A rubber safety edge runs round the bow of a driverless vehicle. It needs a firm backing, since the cover behind it is only 4 mm plastic.

- The cover's face is an arc of R585 mm, which runs 43 degrees to each side before the corners begin.
- A slot 35 mm high and 732 wide crosses the cover's face, its lower edge 29 mm above the safety edge's middle. The strip of cover below it is fixed only at the slot's ends.
- The frame stands 2 mm behind that strip: the edge of the 8 mm steel base plate, whose top is 3 mm below the safety edge's middle, and the edge of a steel sheet level with the slot's floor.
- The safety edge is 20 mm high and 865 long and is glued on. A groove in its back, 6 high and 3 deep, has its middle 2 mm above the edge's own middle.
- Fixing is from inside the cover, so that the glued face stays clear.
- The edge's 3 mm cable passes through near the left end, in a grommet for a 4.5 mm hole.
- A push of 150 N anywhere must trip the edge; the backing may give 1 mm.
- Wet mopping, dust. 300 a year.

Flat bar rolled to a radius is the cheapest stiff arc at this volume, and it needs no tool of its own. I take S235 bar, 22 by 4 mm with rounded edges, and zinc-plate it against the mopping.

It is rolled to an inside radius of 585 over 84 degrees, so it lies on the cover and ends just before the corners. The safety edge gets 2 mm of backing to spare above it.

Six M4 threads take screws from inside. They stand up to 15 degrees apart, about 154 mm. Between two of them a 150 N push bends the bar by about 0.5 mm, and at its free ends by about 1, if the screws stand firm.

They do not: they hold only to the cover, whose strip below the slot is free over 77 degrees. Even with the ends of that arc held, a 150 N push a quarter of the way along would move the bar about 3 mm, so it goes back until the cover meets the frame. With that gap open, the backing would give 2 mm, twice what is allowed. So I ask the cover's designer to pack the gaps to the base plate and to the sheet: two plastic strips 8 mm high and 1.5 thick, glued inside the cover, one at its lower edge along the bar's whole length and one just below the slot along the slot's width, leave 0.5 mm. Where the cover forms thicker than 4 mm, the strips are to be thinner by as much. The cover bends by about 0.1 between them, so the backing then gives about 0.6 over the safety edge's whole height. With the lower strip alone, the cover would tip back over the base plate and give about 1.2 at the safety edge's top.

The holes lie 1 mm above the bar's middle, in line with the groove, which hides the screws' tips. A 4.5 mm hole at 40.5 degrees passes the cable.

CAD program (build123d, mm):

```python
"""Bow rail."""

from build123d import *

BOW_R = 585
BUMPER_H = 22
RAIL_T = 4
BOW_BUMPER_SPAN = 84
RAIL_EDGE_R = 0.5
BOW_RAIL_SCREWS = (-37, -22, -7.5, 7.5, 22, 37)
BOW_LEAD = 40.5
RAIL_SCREW_RISE = 1
CLEAR = {3: 3.4, 4: 4.5, 5: 5.5, 6: 6.6, 8: 9, 10: 11}


def radial(angle, radius, z):
    """The plane that touches an end cover at that angle: x along the skin, y up, z outward."""
    out = Vector(1, 0, 0).rotate(Axis.Z, angle)
    return Plane(out * radius + Vector(0, 0, z), x_dir=Vector(0, 0, 1).cross(out), z_dir=out)


radius = BOW_R
span = BOW_BUMPER_SPAN
screws = BOW_RAIL_SCREWS
lead = BOW_LEAD

with BuildPart() as part:
    with BuildSketch(Plane.XZ.rotated((0, 0, -span / 2))):
        with Locations((radius + RAIL_T / 2, 0)):
            RectangleRounded(RAIL_T, BUMPER_H, RAIL_EDGE_R)
    revolve(revolution_arc=span)
    for d, angles in ((4, screws), (CLEAR[4], [lead])):
        with Locations([radial(a, radius, RAIL_SCREW_RISE) for a in angles]):
            Cylinder(d / 2, 4 * RAIL_T, mode=Mode.SUBTRACT)

result = part.part
```
